Inside a welded aluminium case, a card cage of roughly 15 kg is pushed in from the front, and its left edge needs a guide that carries it and keeps it from tipping. The cage's edge is a 4.76 mm deck with a 12.7 mm bar on it, 17.5 mm high together; the deck's edge runs 208 mm from the case's middle. The guide is held at both ends by welds, to a frame and to a wall. In front it sits in a notch 25.4 mm high and 3.2 mm deep, whose back is 212.7 mm from the middle, in a frame 12.7 mm thick. Behind, it meets a wall 432.7 mm from the frame's front face. A gasket lies on that front face, so nothing may stand proud of it. The yearly need is 40.

A stock channel does the whole job: its lower flange carries the deck, its upper flange stops the cage from tipping, and its web fills the notch. I take 25.4 × 15.9 × 3.2 mm in 6063-T6. Inside it is 19 mm high, which leaves 1.5 mm over the cage's edge, and the flanges reach about 11 mm under and over the deck.

It is sawn to 431.7 mm, so its front end stays 1 mm behind the gasket face. That end is mitred by 20°, which sets the upper flange back by 9 mm. The cage can then be laid on the lower flange and pushed in, instead of being aimed into a closed slot. The rear end is cut square to meet the wall.

The model, in CadQuery:

```python
"""Left channel. It runs along y with its front toward -y; y = 0 lies midway between the frame's rear face and the wall.
x = 0 is the back of its web, 212.7 mm left of the case's middle, and it opens toward +x; z = 0 is half its height."""

import math
import cadquery as cq

PLATE = 12.7
BOX_L = 420
CHANNEL_H = 25.4
CHANNEL_W = 15.875
CHANNEL_T = 3.2
CHANNEL_MITRE = 20
MITRE_RUN = CHANNEL_H / 2 * math.tan(math.radians(CHANNEL_MITRE))
CHANNEL_FRONT = BOX_L / 2 + PLATE - 1 - MITRE_RUN

# side view, with the mitred front end
body = (
    cq.Workplane("YZ")
    .polyline([
        (-CHANNEL_FRONT - MITRE_RUN, -CHANNEL_H / 2),
        (BOX_L / 2, -CHANNEL_H / 2),
        (BOX_L / 2, CHANNEL_H / 2),
        (-CHANNEL_FRONT + MITRE_RUN, CHANNEL_H / 2),
    ])
    .close()
    .extrude(CHANNEL_W)
)

# the open inside, between the flanges
inside = (
    cq.Workplane("YZ", origin=(CHANNEL_T, 0, 0))
    .rect(2 * BOX_L, CHANNEL_H - 2 * CHANNEL_T)
    .extrude(CHANNEL_W)
)

result = body.cut(inside)
```
